- Outer skin of an exoskeleton's padded waist belt. The load-carrying pieces are sewn to it.
- Datum: centre of the frame behind the wearer; x forward, y left, z up, in mm.
- It covers a foam pad whose outside is flat at x = 13.6 for y ±76, turns corners of radius 97.5, and runs forward at y ±173.8. There the front half tilts up 17° about a cross axis at x = 111, z = 142, then closes round corners of radius 115.5.
- A back plate is sewn on behind. Its screws have 9 mm flanges at (y, z) = (±38, 16.15), (±60, 16.15) and (±60, 69), reached from the wearer's side.
- On each side a 22 mm post head slides from x = 112.5 to 148.5 at z = -24.9.
- Hip plates, sewn round those posts, reach 112 to 218 mm below the cross axis and pass 250 N up or down.
- Waist straps are sewn to both front ends.
- Sweat, drizzle, wiping. 500 a year.

The skin has to follow a waist without puckering, yet be cheap to cut. Every stretch of the pad is flat or curved one way only, the tilted sides included, so one flat blank wraps it without darts. I laser-cut it from 0.5 mm fabric and laminate it to the foam round a waist form.

Its height follows the load: 121 mm at the middle of the back, 182 mm at the hips so that cloth surrounds the whole hip plate for stitching, and 42 mm at the front ends.

Six 10 mm holes clear the screw flanges. At each hip a window 24 mm high and about 60 mm long gives the post's head its 36 mm of travel with 1 mm to spare all round.

The part in CadQuery (millimetres):

```python
"""Belt cover."""

import math
import cadquery as cq

RIGHT, LEFT = SIDES = (-1, 1)
HIP_Y = 188
FRAME_TILT, POD_LEAN = 25, 12
FRAME_BACK, FRAME_UP = 145, 68  # from the hip axis to the rear frame, along and across the side arm
WIDTH_STEP = 12
WIDTH_STEPS = 3
WALL = 1.6
POD_IN = -11
STEADY_X = 54
STEADY_HEAD = (22, 1.5)
HIP_PLATE_T = 2.5
HIP_PLATE_PLAY = (0.2, 0.5)
ARM_T = 12
ARM_H = 25
FRAME_PLAY = 0.4
FRAME_WALL = 1.8
FRAME_SPINE = 5.5
LINER_T = 0.5
LINED, BORE_Z = LINER_T + FRAME_PLAY / 2, FRAME_PLAY / 2  # the plunger clamps the arm down on the liner's floor
FRAME_X = ARM_T / 2 + LINED + FRAME_WALL
FRAME_TOP = BORE_Z + ARM_H / 2 + LINED + FRAME_SPINE
SPINE_Z = FRAME_TOP - FRAME_SPINE / 2
LUMBAR_ROW = (-60, -38, 38, 60)
LID_SCREW_Z = 69
LUMBAR_INSERTS = [(y, LID_SCREW_Z) for y in LUMBAR_ROW[::3]]
LUMBAR_SCREWS = [(y, SPINE_Z) for y in LUMBAR_ROW] + LUMBAR_INSERTS
CASE_FRONT = FRAME_X + WALL
LUMBAR_T, SKIN_T, FOAM_T = 3, 0.5, 5
BELT_T = FOAM_T + 2 * SKIN_T
BELT_BACK, BELT_HALF = CASE_FRONT + LUMBAR_T + BELT_T, HIP_Y + POD_IN - HIP_PLATE_PLAY[0] - HIP_PLATE_T - BELT_T
BELT_REAR_R, BELT_FRONT_R, BELT_APEX, GUSSET, BACK_PANEL = 92, 110, 142, 17, 45
BELT_ROWS = [(-BACK_PANEL, 55, 176), (-15, 56, 166), (0, 63, 159), (15, 75, 157), (30, 77, 156), (45, 69, 156), (60, 56, 175), (75, 49, 203),
             (90, 47, 225), (98, 47, 229), (107, 48, 215), (122, 52, 171), (137, 58, 153), (152, 65, 149), (163, 72, 144), (172, 87, 129)]
HEAD_ROOM = 10


def polar(radius, angle):
    return radius * math.cos(math.radians(angle)), radius * math.sin(math.radians(angle))


def eased(rows, at):
    """The values of a table at a place between its rows, on a curve that doesn't overshoot."""
    k = max(i for i in range(len(rows) - 1) if rows[i][0] <= at)
    span = rows[k + 1][0] - rows[k][0]
    t, values = (at - rows[k][0]) / span, []
    for column in range(1, len(rows[0])):
        rates = [(b[column] - a[column]) / (b[0] - a[0]) for a, b in zip(rows, rows[1:])]
        slopes = [0, *(2 * p * q / (p + q) if p * q > 0 else 0 for p, q in zip(rates, rates[1:])), rates[-1]]
        values.append((1 - t) ** 2 * ((1 + 2 * t) * rows[k][column] + t * span * slopes[k])
                      + t * t * ((3 - 2 * t) * rows[k + 1][column] + (t - 1) * span * slopes[k + 1]))
    return values


def soft_sheet(panels, depth, thickness):
    """A soft sheet; each of its panels is lofted through stations (plane, low, high)."""
    lofts = []
    for stations in panels:
        sections = [cq.Workplane(plane).moveTo(depth, low).rect(thickness, high - low, centered=False).val()
                    for plane, low, high in stations]
        lofts.append(cq.Solid.makeLoft(sections))
    return cq.Workplane("XY").newObject(lofts).combine()


TRAVEL = WIDTH_STEP * WIDTH_STEPS
BELT_SIDE_X, BACK_HALF, FRONT_HALF = BELT_BACK + BELT_REAR_R, BELT_HALF - BELT_REAR_R, BELT_HALF - BELT_FRONT_R
STEADY_AT = cq.Vector(FRAME_BACK, -FRAME_UP) + cq.Vector(*polar(STEADY_X, 90 + FRAME_TILT + POD_LEAN))  # the steady post, in x and z
STEADY_SLOT = STEADY_AT + cq.Vector(TRAVEL / 2, 0)  # a wider frame takes up as much belt as the arm slides out


def belt_station(side, angle):
    """The belt's cross plane: over the flat back, round the rear corner, through the hip gusset and round to the front."""
    if angle <= 90:
        place = (cq.Location((BELT_SIDE_X, side * BACK_HALF * min(1, 1 + angle / BACK_PANEL), BELT_APEX), (0, 0, 1), 180 - side * max(angle, 0))
                 * cq.Location((BELT_REAR_R, 0, 0)))
    else:
        place = (cq.Location((BELT_SIDE_X, side * FRONT_HALF, BELT_APEX), (0, 1, 0), -min(angle - 90, GUSSET))
                 * cq.Location((0, 0, 0), (0, 0, 1), side * (90 - max(angle - 90 - GUSSET, 0)))
                 * cq.Location((BELT_FRONT_R, 0, 0)))
    top, bottom = eased(BELT_ROWS, angle)
    return cq.Plane(place * cq.Location((0, 0, 0), (1, 0, 0), 90)), -bottom, -top


def belt_wing(side):
    seams = [(0, 90, 24), (90, 90 + GUSSET, 6), (90 + GUSSET, BELT_ROWS[-1][0], 26)]
    return [[belt_station(side, a + (b - a) * k / steps) for k in range(steps + 1)] for a, b, steps in seams]


def steady_window(side):
    """The way of a steady post's head, which lies sunk in it; its rear end stands square to the belt's curve."""
    sections = []
    for depth in (-BELT_T, 2 * BELT_T):
        flare = depth * (BELT_SIDE_X - STEADY_AT.x + STEADY_HEAD[0] / 2) / BELT_REAR_R
        width = STEADY_HEAD[0] + 2
        sections.append(
            cq.Workplane("XZ", origin=(0, side * (BELT_HALF + depth), 0))
            .moveTo(STEADY_SLOT.x - flare / 2, STEADY_SLOT.y)
            .slot2D(TRAVEL + flare + width, width)
            .val()
        )
    return cq.Workplane(obj=cq.Solid.makeLoft(sections, True))


depth = SKIN_T + FOAM_T
thickness = SKIN_T

wing = {side: belt_wing(side) for side in SIDES}
back = [belt_station(math.copysign(1, k), BACK_PANEL * (abs(k) / 4 - 1)) for k in range(-4, 5)]
layer = soft_sheet([*(panel[::-1] for panel in wing[RIGHT][::-1]), back, *wing[LEFT]], depth, thickness)

# the way to the lumbar screws
screw_ways = (
    cq.Workplane("YZ", origin=(BELT_BACK + 1, 0, 0))
    .pushPoints(LUMBAR_SCREWS)
    .circle(HEAD_ROOM / 2)
    .extrude(-2 * BELT_T)
)
layer = layer.cut(screw_ways)
for side in SIDES:
    layer = layer.cut(steady_window(side))

result = layer
```
